The battery of a transport vehicle sits in a drawer that pulls out sideways on two bought telescopic slides. Each slide needs a fixed support on the vehicle's steel floor plate.

Requirements:
- The slide is 900 mm long and 76 mm high. Its middle line lies 82 mm above the floor plate.
- It is held by four M5 screws on that line, at 130 and 390 mm to each side of its middle, put in from the drawer's side.
- The two supports face each other, 496 mm apart.
- Battery and drawer weigh about 85 kg together and come out by the full 900 mm.
- The floor plate belongs to a welded frame.
- 120 pieces a year.

With the drawer fully out, each support carries 417 N at 900 mm from its middle, a moment of 375 N m. Shared over the four screws, that is about 0.5 kN on an outer one, so a plain upright plate is enough.

It is laser-cut from 6 mm S355, 900 mm long like the slide, and welded along its lower edge to the floor plate. Its height of 124 mm backs the whole slide and ends 4 mm above it. The 6 mm thickness gives the M5 threads more than their own diameter of engagement, so no nuts have to be reached behind the plate. The four holes are tapped in a jig after cutting. There are no bends and no slots: the slide's own 6.6 mm holes can take up errors of 0.8 mm each way, lengthwise and in height. They can't take up an error in the 496 mm between the supports, or a lean, and either would make the slides bind. So both supports are clamped against a spacer of that width while they are welded, until they are cold.

The part in build123d (millimetres):

```python
"""Battery rail. Stands on the floor plate and carries a slide, whose middle line is the x axis; y is up, and the slide lies on the face z = 0.
CLEARANCE (to the floor plate's underside) and SLIDE_Z are heights above the ground."""

from build123d import *

CLEARANCE = 30
BASE_T = 6
BATTERY_RAIL = (900, 124, 6)
SLIDE_Z = 118
SLIDE_HOLES = [(x, 0) for x in (-390, -130, 130, 390)]
BASE_TOP = CLEARANCE + BASE_T


def grid(dx, dy, at=(0, 0)):
    """The corners of a rectangle."""
    return [(at[0] + i * dx / 2, at[1] + j * dy / 2) for j in (-1, 1) for i in (-1, 1)]


def shape(points, radii=0.0):
    """A sketch through the points; radii: one for all corners, or one each."""
    radii = list(radii) if isinstance(radii, (list, tuple)) else [radii] * len(points)
    if sum(a[0] * b[1] - b[0] * a[1] for a, b in zip(points, points[1:] + points[:1])) < 0:
        points, radii = points[::-1], radii[::-1]
    with BuildSketch() as sketch:
        Polygon(*points, align=None)
        for point, radius in zip(points, radii):
            if radius:
                fillet(sketch.vertices().sort_by_distance((*point, 0))[0], radius)
    return sketch.sketch


def oblong(w, h, r=0.0, at=(0, 0)):
    a, b, d, c = grid(w, h, at)
    return shape([a, b, c, d], r)


def raised(sketch, z0, z1, on=Location(), mode=Mode.ADD):
    """Extrudes a sketch from z0 to z1 above a plane."""
    place = on * Pos(0, 0, z0)
    extrude(place * sketch, amount=z1 - z0, dir=Plane(place).z_dir, mode=mode)


def boss(d, z0, z1, at=((0, 0),), on=Location(), mode=Mode.ADD):
    with Locations(*[on * Pos(x, y, (z0 + z1) / 2) for x, y in at]):
        Cylinder(d / 2, z1 - z0, mode=mode)


def holes(d, z0, z1, at=((0, 0),), on=Location()):
    boss(d, z0, z1, at, on, Mode.SUBTRACT)


length, height, t = BATTERY_RAIL
with BuildPart() as p:
    raised(oblong(length, height, at=(0, BASE_TOP + height / 2 - SLIDE_Z)), -t, 0)
    holes(5, -t, 0, SLIDE_HOLES)

result = p.part
```
